At the front of a clean bench, mains electrics sit behind a lifting cover, just above the user's hands. Close the gap that is left between the ceiling and the cover's lower edge.

Datum is the line where the underside of the ceiling meets the sloping front plane. That plane leans back 7° from the vertical. The ceiling is 1.2 mm mild steel and goes back from the line; steel side walls stand 1,300 mm apart. The shut cover has an inner lip that covers the stretch from 66.5 to 91.5 mm down the slope, 1.5 ahead of the plane. Nothing may stand ahead of the plane.

The worktop is 516 below the datum, and at least 400 must stay open above it. A lamp hangs 54 behind the datum. Expect ethanol wiping and knocks from hands, no steady load. Quantity: 600 a year.

The gap can be closed without a seal if the new sheet and the cover's lip overlap. The sheet runs 76.6 mm down the front plane, and the lip starts at 66.5, so they lap by about 10 mm with 1.5 mm between them. The cover still lifts away freely, and only a steep slit, 1.5 mm wide, is left between the work area and the wiring.

Going 76 mm down leaves 516 - 76 = 440 mm between the sheet and the worktop. The shut cover's lip hangs lower, 91.5 x cos 7° = 91 mm below the datum, so the opening is 516 - 91 = 425 mm, more than the 400 required.

At the top a 20 mm flange lies flat under the ceiling, where it can be welded, and stays well clear of the lamp. The lower edge is free over 1,300 mm and gets knocked, so a 10 mm return, turned back, stiffens it. Both folds go to the rear and leave the front plane clear.

The part is laser-cut from 1.2 mm DC01, with two bends, and is welded to its steel neighbours before powder coating.

The model, in build123d:

```python
"""Apron. Closes the front plane from the ceiling down to the cover's lip, and so parts the electrics from the work area.

x = 0 is midway between the side walls, y = 0 the bench's back with the user at -y, and z = 0 the floor.
The datum line lies at y = -665.7, z = 1246.
"""

from itertools import pairwise
from math import radians, tan
from build123d import *

WIDTH = 1460
DEPTH = 737
WALL = 80
INSIDE = WIDTH - 2 * WALL
BASE = 665
CEILING = 1246
SLOPE = 7  # of the front, degrees
T = 1.2
APRON_Z = 1170  # lower edge of the sheet that closes the cover's back


def front(z):
    return -DEPTH + (z - BASE) * tan(radians(SLOPE))


def beside(points, d):
    """The line through the points, moved d to its left."""
    p = [Vector(q) for q in points]
    left = [(b - a).normalized().rotate(Axis.Z, 90) for a, b in pairwise(p)]
    return [q + (u + v) * d / (1 + u.dot(v)) for q, u, v in zip(p, left[:1] + left, left + left[-1:])]


points = [(front(CEILING) + 20, CEILING), (front(CEILING), CEILING), (front(APRON_Z), APRON_Z), (front(APRON_Z) + 10, APRON_Z)]
length = INSIDE
plane = Plane.YZ
t = T
radii = None

with BuildPart() as sheet:
    with BuildSketch(plane):
        with BuildLine():
            FilletPolyline(beside(points, t / 2), radius=[r + t / 2 for r in radii or [t] * (len(points) - 2)])
        trace(line_width=t)
    extrude(amount=length / 2, both=True)

result = sheet.part
```
